Needed: the fixed upper body of an electrode chuck, 120 a year. The electrode's swivel turns ±8° under it and is then locked. Datum: swivel axis on the sliding face, z up.

- **Ram plate:** at z 56; four M8 threads at x ±52, y ±22. Screws go in from below, through 14 mm ways in the swivel.
- **Swivel ring:** 136 mm across, slides on z 0.
- **Stud:** 15.96 mm journal up to z 30, then M12 to z 50. Two disc springs, 31.5 mm across and 3.9 mm high together when loaded, sit under a washer at z 30 and pull with 3.7 kN.
- **Swivel pin:** 10 mm, at y -45, standing up to z 20.
- **Swivel screws:** two opposed M8 along x, at y -45, z 14. Shanks are 44 mm from the pin's side; heads are 20 mm across.

About 130 kg hangs on the stud, electrode included. Expect splashes of dielectric oil.

The swivel has to turn when its screws are moved and stay tight under load. The springs pull 3.7 kN against a weight of 130 x 9.81 = 1.28 kN, so the sliding faces stay pressed together. Face and bore must be square to each other; I turn both in one chucking, from C45.

- **Bore:** 16 mm, 0.04 mm over the stud's journal. Above it, a 33 mm recess takes springs and nut and keeps the stud's end below the ram plate.
- **Pin pocket:** 30 x 16 mm and 22 mm deep. The pin can move 10 mm each way at 45 mm radius, or 12.8°, which covers the 8°.
- **Swivel screws:** each has 26 mm of thread. Recesses 22 mm across let the heads travel 8 mm inward; 8° needs 45 x sin 8° = 6.3 mm.
- **Fixing screws:** their heads are sunk 36 mm from below, clear of the sliding face, with 20 mm of steel above them.

The model, in OpenSCAD:

```openscad
// Chuck flange. Its sliding face, the datum's z 0, lies at z = 112 here.

$fn = 180;
eps = 0.01;

FLANGE_Z = 112;
FLANGE_TOP = 168;
FLANGE_D = 144;
STUD_JOURNAL = 16;
STUD_SEAT = 142;
SWIVEL_PIN_R = 45;
SWIVEL_SCREW_Z = 126;
DISC_SPRING_H = 1.95;
SPRING_SEAT = STUD_SEAT - 2 * DISC_SPRING_H;
SPRING_ROOM_D = 33;  // two springs draw the swivel ring against the flange
SWIVEL_ROOM_TOP = FLANGE_Z + 22;
SWIVEL_SEAT_D = 22;
CLEAR = 9;  // M8, ISO 273, medium
SINK = 15;  // M8, DIN 974 counterbore

radius = FLANGE_D / 2;
edge_r = 3;
edge_turn = atan2(6, 4);  // from the rim to the slope above it

function arc(centre, r, from, to, steps = 24) =
    [for (i = [0:steps])
        let (a = from + (to - from) * i / steps)
        centre + r * [cos(a), sin(a)]];

// A cylinder along z between two heights.
module rounds(d, z0, z1) {
    translate([0, 0, z0])
        cylinder(d = d, h = z1 - z0);
}

// A chamfer in the mouth of a bore that opens downwards at z = 0.
module lead_in(d, size = 1) {
    translate([0, 0, -0.5])
        cylinder(r1 = d / 2 + size + 0.5, r2 = d / 2 - 0.5, h = size + 1);
}

module swivel_screws() {
    for (side = [-1, 1])
        translate([side * 5, -SWIVEL_PIN_R, SWIVEL_SCREW_Z])
            rotate([0, side * 90, 0])
                children();
}

module flange_screws() {
    for (x = [-52, 52], y = [-22, 22])
        translate([x, y, FLANGE_TOP - 20])
            rotate([180, 0, 0])
                children();
}

module body() {
    rotate_extrude()
        polygon(concat(
            [[STUD_JOURNAL / 2, FLANGE_Z]],
            arc([radius - edge_r, FLANGE_Z + edge_r], edge_r, -90, 0),
            arc([radius - edge_r, FLANGE_TOP - 14 - edge_r * tan(edge_turn / 2)], edge_r, 0, edge_turn),
            [
                [radius - 6, FLANGE_TOP - 10],
                [radius - 6, FLANGE_TOP],
                [SPRING_ROOM_D / 2, FLANGE_TOP],
                [SPRING_ROOM_D / 2, SPRING_SEAT],
                [STUD_JOURNAL / 2, SPRING_SEAT]
            ]
        ));
}

difference() {
    body();

    // room for the swivel pin
    translate([0, -SWIVEL_PIN_R, FLANGE_Z - eps])
        linear_extrude(SWIVEL_ROOM_TOP - FLANGE_Z + eps)
            offset(r = 4.5)
                square([30 - 2 * 4.5, 16 - 2 * 4.5], center = true);

    swivel_screws() {
        rounds(8, 0, 40);
        rounds(SWIVEL_SEAT_D, 36, 70);
    }

    translate([0, 0, FLANGE_Z])
        lead_in(STUD_JOURNAL, 0.8);

    // Clearance holes under the screws' heads, counterbored from below
    flange_screws() {
        rounds(CLEAR, -20 - eps, eps);
        rounds(SINK, 0, 40);
    }
}
```
